The part is the wheel body between a steel hub and a soft tyre, for an indoor robot with two driven wheels; 3,000 a year.

Measure along the axis from the outer bearing's face, outward positive. The hub is 21 mm across, knurled, and ends at 13 mm. The tyre is moulded on afterwards: 130 mm inside, 140 outside, from -20 to +10 mm.

A bearing housing of 44 mm diameter stands inside the wheel up to 0. Its cap follows to 1.5 mm, with four screw heads up to 5.5 mm, between 14 and 21 mm from the axis. Outside, a sensor is close: beyond 40 mm from the axis, nothing may pass 11 mm.

The tyre normally carries 55 N. At worst the whole robot, 245 N, lands on one wheel. Peak torque is 4 N m. Floors may be wet from mopping.

The tyre's middle lies at -5 mm, but the housing and its screws push the web outward, so the wheel becomes a dish. The web is 3 mm thick, from 7 to 10 mm, which clears the screw heads by 1.5 mm. The rim reaches back from it to -20 mm and ends flush with it outside, away from the sensor.

With the load 13.5 mm inside the web's middle, 245 N bends the dish with 3.3 N m. Eight ribs, 16 mm deep, tie the rim to the web from behind. They start 27 mm from the axis and pass the housing with 5 mm to spare. Eight low ribs in front stiffen the web round the boss, within a radius of 36 mm.

I mould it in glass-filled nylon straight onto the hub. Over 10.5 mm of knurl, 4 N m makes a shear of only 0.55 MPa. Rib and web roots have a radius of 1.25 mm. The rim's outer edge stays square, so that the tyre's mould can close on it.

The model, in CadQuery:

```python
"""Wheel."""

import math
import cadquery as cq

WALL = 3.0  # thickness of the web
RIM_R = 65
WHEEL_W = 30
WHEEL_WEB = 8.5
WHEEL_FILLET = 1.25
WHEEL_HUB_D = 21
WHEEL_RIB_R = 36
WHEEL_HUB_L, WHEEL_HUB_BARE = 13, 2.5

back, front = WHEEL_WEB - WALL / 2, WHEEL_WEB + WALL / 2
inner, outer, r, hub = front - WHEEL_W, WHEEL_HUB_L, RIM_R, WHEEL_HUB_D / 2


def is_rib_end(edge):
    """Whether an edge is the upright joint of a rib with the hub or the rim."""
    c = edge.Center()
    radius = math.hypot(c.x, c.y)
    at_hub = front + 1 < c.z < front + 2 and radius < hub + 4
    at_rim = back - 15 < c.z < back - 1 and radius > r - 4
    return edge.geomType() != "LINE" and (at_hub or at_rim)


# dished over the bearing housing
wheel = (
    cq.Workplane("XZ")
    .polyline([(hub, WHEEL_HUB_BARE), (hub + 2.4, WHEEL_HUB_BARE), (hub + 2.5, back), (r - 3, back), (r - 2.7, inner), (r - 0.3, inner), (r, WHEEL_WEB),
               (r - 0.1, front), (hub + 3, front), (hub + 2.9, outer), (hub, outer)])
    .close()
    .revolve(360, (0, 0), (0, 1))
)
front_ribs = (
    cq.Workplane("XY", origin=(0, 0, front))
    .polarArray((WHEEL_RIB_R + hub + 1) / 2, 32.5, 360, 8)
    .slot2D(WHEEL_RIB_R - hub - 1, 2)
    .extrude(2.8, taper=1)
)
back_ribs = (
    cq.Workplane("XY", origin=(0, 0, back))
    .polarArray((r + 25.5) / 2, 10, 360, 8)
    .rect(r - 28.5, 2.1)
    .extrude(-16, taper=0.6)
)
wheel = wheel.union(front_ribs).union(back_ribs)

rib_ends = wheel.edges().filter(is_rib_end)
web = wheel.faces("|Z").filter(lambda f: back - 1 < f.Center().z < front + 1)
roots = web.edges().sort(lambda e: e.Length())[:-1]  # the rim's outer edge stays square for the tyre
result = wheel.newObject(roots.vals() + rib_ends.vals()).fillet(WHEEL_FILLET)
```
